A servo motor in a robot's gearbox needs a pinion on its rotor, at 4,000 a year. Measured from the motor's flange toward the gearbox, the rotor's nose ends at 20 mm; it is 17 mm outside, with a 9.98 mm bore 20 mm deep. The mating wheel has module 1 teeth with 20° pressure angle and a face from 25 to 39 mm. It has 150 teeth with a profile shift of −0.4, at 81 mm centre distance; one motor in four drives a 72-tooth wheel at 42 mm instead. The ratio to the large wheel is 12.5:1. Peak torque is 5.1 N·m in both directions at up to 3,000 rpm, in oil.

A ratio of 12.5 on 150 teeth means 12 teeth. So few would be undercut, so I shift the profile outward by 0.4, which matches the wheel's −0.4 and keeps the centre distance. The tip is then 14.8 mm across.

The teeth run from 24 to 40 mm, 1 mm past the wheel on each side. Their root is 10.3 mm across and the shank 10, so the hob runs out freely over the shank.

The shank is a plain press fit with 0.02 mm of interference. That gives about 137 MPa of pressure in the 17 mm nose, and 0.12 × 137 × π × 10² / 2 × 20 = 52 N·m of grip, ten times the peak, so it needs no key.

The pinion is turned and hobbed from 16MnCr5, case-hardened, and ground on shank and flanks, because each tooth meets the load 12.5 times as often as the wheel's.

CAD program (build123d, mm):

```python
"""Motor pinion. The motor's flange is on z = 0, and the gearbox lies toward -z."""

import math
from collections import namedtuple
from build123d import *

LEAD_IN = 0.5
Teeth = namedtuple("Teeth", "module count shift")
SHIFT, BACKLASH = 0.4, 0.02  # each wheel's teeth are thinned by this, in modules
MOTOR_PINION = Teeth(1, 12, SHIFT)
SUBTRACT = Mode.SUBTRACT


def tip_d(teeth):
    return teeth.module * (teeth.count + 2 + 2 * teeth.shift)


def polar(r, angle, about=(0, 0)):
    return about[0] + r * math.cos(math.radians(angle)), about[1] + r * math.sin(math.radians(angle))


def revolved(points):
    """A section of (diameter, z) points, revolved about z."""
    with BuildPart() as feature:
        revolve(Face(Wire.make_polygon([(d / 2, 0, z) for d, z in points])), Axis.Z)
    return feature.solid()


def spun(points, places=(Location(),), mode=Mode.ADD):
    add([place * revolved(points) for place in places], mode=mode)


def steps(z, *lengths):
    """(diameter, z) points of a stepped shaft or bore from z on; each length is (diameter, to z)."""
    points = []
    for d, to in lengths:
        points, z = points + [(d, z), (d, to)], to
    return points


Round = namedtuple("Round", "outside bore chamfer reliefs", defaults=((), LEAD_IN, ()))


def section(shape):
    """The closed section of a turned shape, with its square outer corners chamfered."""
    bore = list(shape.bore) or [(0, shape.outside[0][1]), (0, shape.outside[-1][1])]
    loop, points = [Vector(d / 2, z) for d, z in list(shape.outside) + bore[::-1]], []
    loop = [p for p, q in zip(loop, loop[1:] + loop[:1]) if (p - q).length > 1e-6]
    loop = [p for o, p, q in zip(loop[-1:] + loop, loop, loop[1:] + loop[:1]) if o.X or p.X or q.X]
    for before, here, after in zip(loop[-1:] + loop, loop, loop[1:] + loop[:1]):
        a, b = here - before, after - here
        size = min(shape.chamfer, a.length * 0.4, b.length * 0.4)
        broken = here.X > 0 and size > 0.1 and a.normalized().cross(b.normalized()).Z > 0.999
        points += [here - a.normalized() * size, here + b.normalized() * size] if broken else [here]
    return [(round(2 * p.X, 4), round(p.Y, 4)) for p in points]


def turned(shape):
    spun(section(shape))
    for d, z0, z1 in shape.reliefs:
        spun([(d, z0), (d + 10, z0), (d + 10, z1), (d, z1)], mode=SUBTRACT)


def flank(module, count, shift, r, play=BACKLASH):
    """Half the angle of an involute tooth at radius r, in degrees; 20 degrees of pressure."""
    pressure = math.radians(20)
    roll = math.acos(min(1, module * count / 2 * math.cos(pressure) / r))
    return math.degrees((math.pi / 2 + 2 * shift * math.tan(pressure) - play) / count + math.tan(pressure) - pressure - math.tan(roll) + roll)


def toothed(teeth, z0, z1):
    """Cuts the gaps of a spur gear, one tooth on +x."""
    tip, pitch = tip_d(teeth) / 2 + 0.05, 360 / teeth.count
    root = tip_d(teeth) / 2 - 2.25 * teeth.module
    foot = max(root, teeth.module * teeth.count / 2 * math.cos(math.radians(20)))
    radii, edges = (foot, (foot + tip) / 2, tip), []
    for k in range(teeth.count):
        rising = [polar(r, k * pitch - flank(*teeth, r)) for r in radii]
        falling = [polar(r, k * pitch + flank(*teeth, r)) for r in radii[::-1]]
        half = flank(*teeth, foot)
        floor = [polar(root, (k + 0.05) * pitch + half), polar(root, (k + 0.95) * pitch - half)] if foot > root else []
        gap = [falling[-1], *floor, polar(foot, (k + 1) * pitch - half)]
        edges += [Edge.make_three_point_arc(*rising), Edge.make_line(rising[-1], falling[0]), Edge.make_three_point_arc(*falling), *map(Edge.make_line, gap, gap[1:])]
    extrude(Pos(0, 0, z0) * Face(Wire.make_circle(tip + 2), [Wire(edges)]), z1 - z0, dir=(0, 0, 1), clean=False, mode=SUBTRACT)


PINION_TIP, PINION_ROOT, PINION_SHANK = -40, -24, 10  # from the motor's flange
MOTOR_PINION_BLANK = Round(steps(PINION_TIP, (tip_d(MOTOR_PINION), PINION_ROOT), (PINION_SHANK, 0)))

with BuildPart() as pinion:
    turned(MOTOR_PINION_BLANK)
    toothed(MOTOR_PINION, PINION_TIP, PINION_ROOT)

result = pinion.part
```
